On a heated microscope chamber, this part closes the potted heater channel and the gas groove in the top of a 159.8 x 109.8 mm base, around a 137 x 95 mm well with 4 mm corners that must stay open. From the well's centre, it is held by countersunk M2 screws at (±75.5, ±14), whose heads must lie below the flat frame that lands on top, and M2 screws pass through at (±75.5, ±37); a gas nipple with a 3 mm long M3 x 0.5 shank screws in at (-77, 43), and a 3 x 6 mm cable grommet passes at (-75.8, -48.1), long side along y. Clamps at y ±38.5 on both ends and a probe wire at the left end, y 19, need 4 mm wide ways in to x ±77.5, in humid air at up to 45 °C, on 300 chambers a year.

A flat ring with many openings is quickest as a laser-cut blank. The screw holes are then drilled and countersunk, and the nipple's hole tapped, in a jig. It is 5052 sheet, black anodised.

Thickness is 3 mm throughout. That matches the nipple's shank, and the 1.35 mm deep countersinks still leave 1.65 mm of metal beneath. The countersinks are 5.1 mm across, so the heads sink below the face and the frame above lies flat.

The outline is 160 x 110 mm with 7 mm corners. The window is 137.4 x 95.4 mm, 0.2 mm clear of the well all round, so a small shift in assembly does not narrow the way for the dish carrier. Round-ended notches, 4 mm wide, leave the clamps and the probe wire open from above. The 3 x 6 mm slot takes the grommet.

The part in CadQuery (millimetres):

```python
"""Heater cover."""

import cadquery as cq

LENGTH, WIDTH, CORNER = 160, 110, 7
COVER_T = 3
WELL = (137, 95, 4)
CLIP_X = 79.5
CLIP_Y = 38.5
CLIP_W = 4
BODY_SCREWS = [(x, y) for x in (-75.5, 75.5) for y in (-37, 37)]
COVER_SCREWS = [(x, y) for x in (-75.5, 75.5) for y in (-14, 14)]
COVER_PLAY = 0.2  # round the well
M2_CLEAR = 2.4
M2_SINK = 5.1
BASE_CABLE, CABLE_SLOT = (-75.8, -48.1), (6, 3)
NIPPLE_AT = (-77, 43)
NIPPLE_M = 3
LEAD_NOTCH = (-79.5, 19, 4)  # leads the probe's wire up from its port, inside the stage's opening


def grown(rectangle, by):
    """A rounded rectangle's sizes, so much larger all round."""
    return rectangle[0] + 2 * by, rectangle[1] + 2 * by, rectangle[2] + by


def rounded_plate(length, width, corner):
    """A plate of the cover's thickness with rounded corners."""
    return (
        cq.Workplane("XY")
        .box(length, width, COVER_T, centered=(True, True, False))
        .edges("|Z")
        .fillet(corner)
    )


def notch(x, y, width):
    """A round-ended notch that runs from (x, y) out through the nearer end."""
    return (
        cq.Workplane("XY")
        .center(x + (10 if x > 0 else -10), y)
        .slot2D(20 + width, width)
        .extrude(COVER_T)
    )


def clip_grooves():
    return [notch(x, y, CLIP_W) for x in (-CLIP_X, CLIP_X) for y in (-CLIP_Y, CLIP_Y)]


cover = rounded_plate(LENGTH, WIDTH, CORNER).cut(rounded_plate(*grown(WELL, COVER_PLAY)))
for groove in [*clip_grooves(), notch(*LEAD_NOTCH)]:
    cover = cover.cut(groove)

cover = (
    cover.faces(">Z")
    .workplane(origin=(0, 0, COVER_T))
    .pushPoints([BASE_CABLE])
    .slot2D(*CABLE_SLOT, angle=90)
    .cutThruAll()
    .pushPoints(BODY_SCREWS)
    .hole(M2_CLEAR)
    .pushPoints([NIPPLE_AT])
    .hole(NIPPLE_M)
    .pushPoints(COVER_SCREWS)
    .cskHole(M2_CLEAR, M2_SINK, 90)
)

result = cover
```
